- Purpose: carries a wall hit of 40 N from a drone's soft bumper into the housing behind it, and holds a rotor guard at each end.
- Datum: x = 0 on the housing side, pointing outward; y = 0 on the guard clips' centre line; z = 0 at mid-height.
- Housing: two 6 mm bosses with M2 threads at y = 3.5, z = ±12, their faces at x = 0.
- Bumper: a groove 5.7 wide reaching out to x = 6.6, beyond z = ±21.
- Guards: at z = ±52 a spigot 3.7 × 4.2 (y × x) enters, centred on x = 3.25, with a clip reaching 17.6 deep. Its barb faces −x, catches 15.1 from the end and must be releasable.
- Optics: a square sleeve passes at y below −1, between z = −3 and 13. A bezel reaches y = 0.3 from x = 6 outward.
- The part is used on both sides of the optics, so these limits also apply mirrored.
- Four to a drone, two beside the optics and two at the rear; 800 a year.

The guards want the post on y = 0, but the optics take that space at mid-height. So the post steps sideways there: between z = ±13.5 its inner edge moves to y = −0.5, which clears the sleeve by 0.5 mm. A pad reaches out to y = 7 to carry the screws. The step and pad have 45° shoulders.

The pad is 4.8 mm deep against the post's 6.5 mm, which leaves 1.2 mm behind the bezel. Screw heads sink into counterbores and clamp 3 mm of nylon.

The shape is symmetrical about mid-height, so turning the post over makes it serve the other side. One part covers all four places.

Beyond z = ±21 it is a channel with 1 mm walls, closed to a socket at each end, with a window for the clip. Sintered PA12 forms windows, sockets and step in one piece without tooling.

The model, in build123d:

```python
"""End post. Its pad steps toward +y; turned over, the same post serves the other side."""

from build123d import *

LEAD_IN = 0.3
M2_CLEAR = 2.2
RECESS_H = 21
ROD_X = 22
POST_W, POST_D, POST_H, POST_WALL = 6, 6.5, 52, 1
POST_SOCKET = 4
CLIP_L = 15
CLIP_NOSE = 2.5
PAD_IN, PAD_OUT, PAD_H, PAD_D = 21.5, 29, 16, 4.8  # PAD_IN, PAD_OUT and MOUNT_X count from the drone's middle plane, where the post's y = 0 lies at ROD_X
MOUNT_X = 25.5
MOUNT_Z = 12
MOUNT_SEAT = 3
SIDES = (1, -1)


def block(x, y, z, mode=Mode.ADD):
    """A box between the limits x, y and z, in the part that is being built."""
    with Locations(tuple(sum(v) / 2 for v in (x, y, z))):
        Box(*(abs(v[1] - v[0]) for v in (x, y, z)), mode=mode)


def post_channel(solid):
    """A channel that is open toward the foam, closed to a socket at each end and left solid between the heights given."""
    wide = POST_W / 2 - POST_WALL
    with BuildPart(mode=Mode.PRIVATE) as post:
        block((0, POST_D), (-POST_W / 2, POST_W / 2), (-POST_H, POST_H))
        for s, stop in zip(SIDES, solid):
            block((POST_WALL, POST_D - POST_WALL), (-wide, wide), (stop, s * POST_H), Mode.SUBTRACT)
            block((POST_WALL, POST_D), (-wide, wide), (stop, s * (POST_H - POST_SOCKET)), Mode.SUBTRACT)
            with BuildSketch(Plane.XY.offset(s * POST_H)) as mouth:
                with Locations((POST_D / 2, 0)):
                    Rectangle(POST_D - 2 * (POST_WALL - LEAD_IN), 2 * (wide + LEAD_IN))
            extrude(mouth.sketch, amount=-s * 2 * LEAD_IN, taper=30, mode=Mode.SUBTRACT)
            # The guard's clip catches in this window, and is pushed back through it
            block((0, POST_WALL), (-wide, wide), (s * (POST_H - CLIP_L), s * (POST_H - CLIP_L - CLIP_NOSE - 0.3)), Mode.SUBTRACT)
    return post.part


step = PAD_IN - ROD_X + POST_W / 2
with BuildPart() as post:
    add(post_channel((RECESS_H, -RECESS_H)))
    block((PAD_D, POST_D), (-POST_W, POST_W), (-PAD_H, PAD_H), Mode.SUBTRACT)
    with BuildSketch(Plane.YZ):
        edge, out = POST_W / 2, PAD_OUT - ROD_X
        Polygon((0, -PAD_H - out + edge), (edge, -PAD_H - out + edge), (out, -PAD_H), (out, PAD_H), (edge, PAD_H + out - edge), (0, PAD_H + out - edge), align=None)
    extrude(amount=PAD_D)
    with BuildSketch(Plane.YZ):
        Polygon((-edge, -PAD_H), (step - edge, step - PAD_H), (step - edge, PAD_H - step), (-edge, PAD_H), align=None)
    extrude(amount=POST_D, mode=Mode.SUBTRACT)
    with Locations(Plane.YZ.offset(PAD_D)):
        with Locations(*[(MOUNT_X - ROD_X, s * MOUNT_Z) for s in SIDES]):
            CounterBoreHole(M2_CLEAR / 2, 2.15, PAD_D - MOUNT_SEAT)

result = post.part
```
